Needed: the rocking lever that carries a finger wheel's movement to the blade of a small hand plane, 500 a year. Datum: centre of its 2 mm pivot pin, x forward, z up.

- Below, it engages a groove in the wheel's hub: 5.7 mm wide, floor 9 mm and flanks 12.4 mm across, axis 17.5 mm down, groove centre 2.7 mm back. The wheel moves 3 mm each way.
- Above, it enters a window in a 2 mm plate at x = 6.6, z = 6.0. The plate slides at 45 degrees, 1.5 mm each way. The window is 3.07 mm along the slide and 7 mm across.
- On the way it passes a slot 5.2 mm wide in the frame that holds the pin. Behind the pin the slot runs between cast ribs, which end 3.3 mm from the pin's centre, measured square to the plate. Anything wider than the slot must stay clear of them as the lever rocks.
- The plate must be able to turn 1 degree each way in its own plane.
- Load at the window: 90 N in use. A user forcing the end stop puts 210 N on the lower end and 410 N on the upper.
- Play costs setting accuracy.

The lever has to straddle a hub below and pass a 5.2 mm slot above, so it is a wishbone: a fork 15.2 mm wide with a 9.4 mm gap, running into a 4.8 mm stem.

Both working ends are round, 5.6 mm in the groove and 3 mm in the window, so they keep the same play as the lever rocks. The tip is narrowed to 3.4 mm. The plate can then turn 0.07 / 3.4, or 1.2 degrees, before the window binds, and play at the pin adds a little.

The forced stop sets the section. Beside the pivot the stem narrows to about 4.4 mm deep by 4.8 mm wide, and 210 N x 16.5 mm gives 224 MPa, which hard-drawn nickel silver bar carries. Annealed bar would bend. The upper arm tapers from 5.2 to 2.4 mm, as its bending moment does.

At 500 a year it is milled from bar, with no casting tool to pay for. The profile and the 2.03 mm bore come first, then the sides and the fork.

The model, in FreeCAD:

```python
"""Yoke, placed as in the plane: the pivot pin's centre is at x = 33, z = 40.5."""

import FreeCAD as App
import Part
from FreeCAD import Vector

BED_ANGLE, BED_X = 45, 81.5
# x is square to the bed, z runs up along it
BED = App.Placement(Vector(BED_X, 0, 0), App.Rotation(Vector(0, 1, 0), BED_ANGLE - 90))
FROG_TOP = 77.5
WEB_DEPTH = 9
AXIS_Z = 23
PIVOT = (33, 40.5)
YOKE_PIN_D = 2
YOKE_HUB_D = 5.4
YOKE_BACK = [(28.7, 23), (28.4, 29), (27.1, 35.5), (27, 39), (29, 41), (33, 41.5)]
YOKE_FRONT = [(33, 40), (31.2, 36.5), (31.3, 30), (31.6, 23)]
BALL_X, BALL_D, FORK_W, FORK_GAP, ARCH_Z, STEM_W, YOKE_BLEND = 30.3, 5.6, 15.2, 9.4, 29.5, 4.8, 2
TIP_S, TIP_N, TIP_D, TIP_NECK, TIP_ROOT = 62.5, 3.3, 3, 2.4, 5.2  # the yoke's tapered arm and its tip in the plate's window
TIP_W, TIP_STEP = 3.4, 1.5  # the tip is narrower than the stem, so that the plate can turn on it
RIB_ROOM, RELIEF_R = 1.5, 0.5  # the yoke's shoulders stand clear of the frame's cast ribs
YOKE_RELIEFS = ((-WEB_DEPTH - RIB_ROOM, STEM_W), (TIP_N - TIP_STEP, TIP_W))
YOKE_REACH = PIVOT[0] + FORK_W  # in x, past the tip
PIN_PLAY = 0.03
YOKE_BORE = YOKE_PIN_D + PIN_PLAY


def on_bed(s, n):
    """A point of the bed in the side view."""
    point = BED.multVec(Vector(n, 0, s))
    return point.x, point.z


def spline(points):
    """A smooth edge through the points."""
    curve = Part.BSplineCurve()
    curve.interpolate([Vector(x, y, 0) for x, y in points])
    return curve.toShape()


def tangent_arc(start, tangent, end):
    """An arc that leaves the start along the tangent."""
    chord = end - start
    length = chord.Length
    along = Vector(tangent).normalize()
    across = Vector(chord).normalize()
    middle = start + (along + across) * (length / (2 * (1 + along.dot(across))))
    return Part.Arc(start, middle, end).toShape()


def blend(edge, center, radius, inner, outer):
    """Where a blend touches the edge (as a parameter) and the round (as a point)."""
    for _ in range(60):
        u = (inner + outer) / 2
        tangent = edge.tangentAt(u)
        middle = edge.valueAt(u) + Vector(-tangent.y, tangent.x, 0) * YOKE_BLEND
        if (middle - center).Length < radius + YOKE_BLEND:
            inner = u
        else:
            outer = u
    return u, center + (middle - center).normalize() * radius


def yoke_side():
    """The outline in the side view, clockwise from the ball."""
    ball, hub, tip = Vector(BALL_X, AXIS_Z, 0), Vector(*PIVOT, 0), Vector(*on_bed(TIP_S, TIP_N), 0)
    along = (tip - hub).normalize()
    across = Vector(-along.y, along.x, 0) * 0.5
    sides = [
        spline(YOKE_BACK),
        Part.LineSegment(hub + across * TIP_ROOT, tip + across * TIP_NECK).toShape(),
        Part.LineSegment(tip - across * TIP_NECK, hub - across * TIP_ROOT).toShape(),
        spline(YOKE_FRONT),
    ]
    # each side runs from one round to the next
    rounds = [(ball, BALL_D / 2), (hub, YOKE_HUB_D / 2), (tip, TIP_D / 2), (hub, YOKE_HUB_D / 2)]
    runs, leaves, arrives = [], [], []
    for i, side in enumerate(sides):
        first, last = side.FirstParameter, side.LastParameter
        center, radius = rounds[i]
        start, leave = blend(side, center, radius, first, last)
        end, arrive = blend(side, *rounds[(i + 1) % 4], last, first)
        spoke = leave - center
        runs.append([
            tangent_arc(leave, Vector(spoke.y, -spoke.x, 0), side.valueAt(start)),
            side.Curve.toShape(start, end),
            tangent_arc(side.valueAt(end), side.tangentAt(end), arrive),
        ])
        leaves.append(leave)
        arrives.append(arrive)
    edges = []
    for i, (center, _) in enumerate(rounds):
        spoke = arrives[i - 1] - center
        edges.append(tangent_arc(arrives[i - 1], Vector(spoke.y, -spoke.x, 0), leaves[i]))
        edges += runs[i]
    return Part.Wire(edges).rotated(Vector(0, 0, 0), Vector(1, 0, 0), 90)


def arch(width):
    """A round-topped block, as wide as given."""
    r, foot = width / 2, ARCH_Z - 20
    left, right = Vector(0, -r, ARCH_Z), Vector(0, r, ARCH_Z)
    top = Part.Arc(left, Vector(0, 0, ARCH_Z + r), right).toShape()
    legs = Part.makePolygon([right, Vector(0, r, foot), Vector(0, -r, foot), left])
    return Part.Face(Part.Wire([top] + legs.Edges)).extrude(Vector(YOKE_REACH, 0, 0))


def yoke_front():
    """The wishbone, in y and z."""
    stem = Part.makeBox(YOKE_REACH, STEM_W, 25, Vector(0, -STEM_W / 2, ARCH_Z))
    front = arch(FORK_W).fuse(stem).removeSplitter()
    corners = [
        e for e in front.Edges
        if e.BoundBox.XLength > 1 and ARCH_Z + 1 < e.CenterOfMass.z < ARCH_Z + FORK_W
    ]
    return front.makeFillet(YOKE_BLEND, corners).cut(arch(FORK_GAP))


side = Part.Face(yoke_side())
side.translate(Vector(0, -FORK_W, 0))
yoke = side.extrude(Vector(0, 2 * FORK_W, 0))
bore = Part.makeCylinder(YOKE_BORE / 2, 2 * FORK_W, Vector(PIVOT[0], -FORK_W, PIVOT[1]), Vector(0, 1, 0))
yoke = yoke.cut(bore)

# shoulders and tip are relieved along the bed
front = yoke_front()
for n, width in YOKE_RELIEFS:
    for y in (width / 2, -width / 2 - FORK_W):
        relief = Part.makeBox(2 * WEB_DEPTH, FORK_W, FROG_TOP, Vector(n, y, 0))
        relief = relief.makeFillet(RELIEF_R, [e for e in relief.Edges if e.BoundBox.ZLength > 1])
        relief.Placement = BED
        front = front.cut(relief)

result = yoke.common(front.removeSplitter())
Part.show(result)
```
